Four legs carry the tub of a parts washer that two people must be able to lift, so mass counts; 40,000 are needed a year, and one shape should fit every corner. Measured up from the ground and along each of two faces at right angles from the leg's outer corner, brackets under the tub take M6 screws with 12 mm heads at 596 mm up, 18 and 58 mm along, a lower shelf takes one more per face at 274 mm up, 42 mm along, and the tub's underside lies at 618 mm; brackets and shelf are made for legs that splay 2.5 degrees both ways. The filled and loaded washer weighs 27 + 38 + 20.4 + 20.4 = 105.8 kg, with 200 N on each of its two shelves, and may rock onto two diagonal legs on a rough garage floor, 105.8 x 9.81 / 2 = 519 N each.

Strength doesn't set the gauge. At the shelf's slots about 156 mm² of steel is left, so 519 N gives 3 N/mm². What a thin leg lacks is stiffness, and I get that from shape: an angle with 78 mm faces in 1.21 mm DC01. In 1.9 mm sheet the four legs would add about 2 kg to the lift.

Each face is 64 times as wide as it is thick, so two ribs 2 mm high run up it. They end at 574 mm, below the top screws, and leave the middle free for the shelf's screw, so every head sits flat.

The screw holes are horizontal slots, 13 x 6.6 mm. They let a screw shift 3.5 mm either way to meet its bracket or shelf, while the height stays fixed.

The lower ends turn in as two 16 mm feet, so no sheet edge stands on the floor. A 5 mm mitre gap keeps them apart when the press forms corner, ribs and feet. Trimmed edges are rounded 0.2 mm for the hands that carry it.

CAD program (FreeCAD, mm):

```python
"""Leg."""

import FreeCAD as App
import Part
from FreeCAD import Vector
from math import radians, tan

SHEET = 1.21
THICK = 1.9
BEND_R = 2
RELIEF = 1.5
EDGE_BREAK = 0.2  # on the trimmed edges that a hand meets
M6_HOLE = 6.6
PANEL_SLOPE = 35
SPLAY = 2.5
LEG_H, LEG_W = 617, 78
FOOT_W, FOOT_GAP = 16, 5
RIB_U, RIB_FROM, RIB_TO, RIB_W, RIB_H = (16, 62), 12, 574, 11, 2
SLOT_L = 13
TOP_BOLTS, SHELF_BOLT = [(18, 596), (58, 596)], (42, 274)  # from the leg's corner and from the floor
SLOPE = tan(radians(SPLAY))

X, Z = Vector(1, 0, 0), Vector(0, 0, 1)


def on_leg(u, z):
    """The place, facing outward, on a leg's first face that lies u from its corner at height z."""
    return App.Placement(Vector(u + z * SLOPE, z * SLOPE, z), App.Rotation(X, 90 - SPLAY))


def on_faces(u, z):
    turn = App.Rotation(Z, -90) * App.Rotation(X, 90 - SPLAY)
    return on_leg(u, z), App.Placement(Vector(z * SLOPE, u + z * SLOPE, z), turn)


def pad(length, width, corner, z, height, taper, radius):
    """A round-cornered block that rises from z and narrows, with its far edge rounded."""
    top = z + height
    inset = height * tan(radians(taper))
    half_l, half_w = length / 2 - corner, width / 2 - corner  # to the centres of the corners
    blocks = [Part.makeBox(2 * half_l, 2 * half_w, height, Vector(-half_l, -half_w, z))]
    for turn, x, y in ((0, half_l, half_w), (90, half_w, half_l), (180, half_l, half_w), (270, half_w, half_l)):
        section = Part.Face(Part.makePolygon([
            Vector(x, -y, z),
            Vector(x + corner, -y, z),
            Vector(x + corner - inset, -y, top),
            Vector(x, -y, top),
            Vector(x, -y, z),
        ]))
        side = section.extrude(Vector(0, 2 * y, 0))
        end = Part.makeCone(corner, corner - inset, height, Vector(x, y, z), Z, 90)
        blocks += [piece.rotated(Vector(0, 0, 0), Z, turn) for piece in (side, end)]
    block = blocks[0].multiFuse(blocks[1:]).removeSplitter()
    return block.makeFillet(radius, [e for e in block.Edges if e.CenterOfMass.z > top - 0.001])


def break_edges(piece, t):
    """Rounds both sides of a pressing's trimmed rim: its flat faces that are one thickness wide."""
    rim = [
        face for face in piece.Faces
        if isinstance(face.Surface, Part.Plane)
        and t / 2 < 2 * face.Area / sum(e.Length for e in face.Edges) < 1.1 * t
    ]
    edges = [edge for face in rim for edge in face.Edges]
    return piece.makeFillet(EDGE_BREAK, [edge for edge in edges if sum(edge.isSame(e) for e in edges) == 1])


LEG_SLOTS = TOP_BOLTS + [SHELF_BOLT]


def leg_form(s):
    """What the leg's two faces and its sole enclose, s inside their outer face."""
    width = RIB_W - 2 * s * tan(radians(PANEL_SLOPE / 2))
    rib = pad(width, RIB_TO - RIB_FROM - RIB_W + width, width / 2 - 0.1, -s, RIB_H, 90 - PANEL_SLOPE, BEND_R + SHEET - s)
    heel = Vector(s + s * SLOPE, s + s * SLOPE, s)
    lean = Vector(SLOPE, SLOPE, 1)
    form = Part.makePlane(LEG_W - s, LEG_W - s, heel).extrude(lean * (LEG_H - s))
    bends = [e for e in form.Edges if any(v.Point.distanceToPoint(heel) < 0.01 for v in e.Vertexes)]
    form = form.makeFillet(BEND_R + SHEET - s, bends)
    ribs = []
    for u in RIB_U:
        for face, side in zip(on_faces(u, (RIB_FROM + RIB_TO) / 2), (-1, 1)):
            place = face * App.Placement(Vector(0, 0, 0), App.Rotation(Z, side * SPLAY))
            ribs.append(rib.transformed(place.toMatrix()))
    return form.multiFuse(ribs).removeSplitter()


def formed_leg():
    """The leg before its slots are pierced."""
    leg = leg_form(0).cut(leg_form(SHEET))
    # two mitred feet
    height = SHEET + BEND_R + RELIEF
    edge = [(LEG_W - FOOT_W, FOOT_W), (LEG_W + RELIEF, SHEET + BEND_R)]
    points = [(FOOT_W, FOOT_W), *edge, (2 * LEG_W, 2 * LEG_W), *[p[::-1] for p in reversed(edge)], (FOOT_W, FOOT_W)]
    opening = Part.Face(Part.makePolygon([Vector(x, y, 0) for x, y in points])).extrude(Vector(0, 0, height))
    gap = Part.makeBox(LEG_W, FOOT_GAP, height, Vector(-LEG_W / 2, -FOOT_GAP / 2, 0))
    return leg.cut(opening).cut(gap.rotated(Vector(0, 0, 0), Z, 45))


def slot_cutter(length, width):
    """A slot along x that reaches THICK to both sides of the XY plane."""
    r = width / 2
    x = length / 2 - r
    outline = Part.Wire([
        Part.LineSegment(Vector(-x, -r, -THICK), Vector(x, -r, -THICK)).toShape(),
        Part.Arc(Vector(x, -r, -THICK), Vector(x + r, 0, -THICK), Vector(x, r, -THICK)).toShape(),
        Part.LineSegment(Vector(x, r, -THICK), Vector(-x, r, -THICK)).toShape(),
        Part.Arc(Vector(-x, r, -THICK), Vector(-x - r, 0, -THICK), Vector(-x, -r, -THICK)).toShape(),
    ])
    return Part.Face(outline).extrude(Vector(0, 0, 2 * THICK))


leg = break_edges(formed_leg(), SHEET)
cutter = slot_cutter(SLOT_L, M6_HOLE)
for slot in LEG_SLOTS:
    for face in on_faces(*slot):
        leg = leg.cut(cutter.transformed(face.toMatrix()))

result = leg
Part.show(result)
```
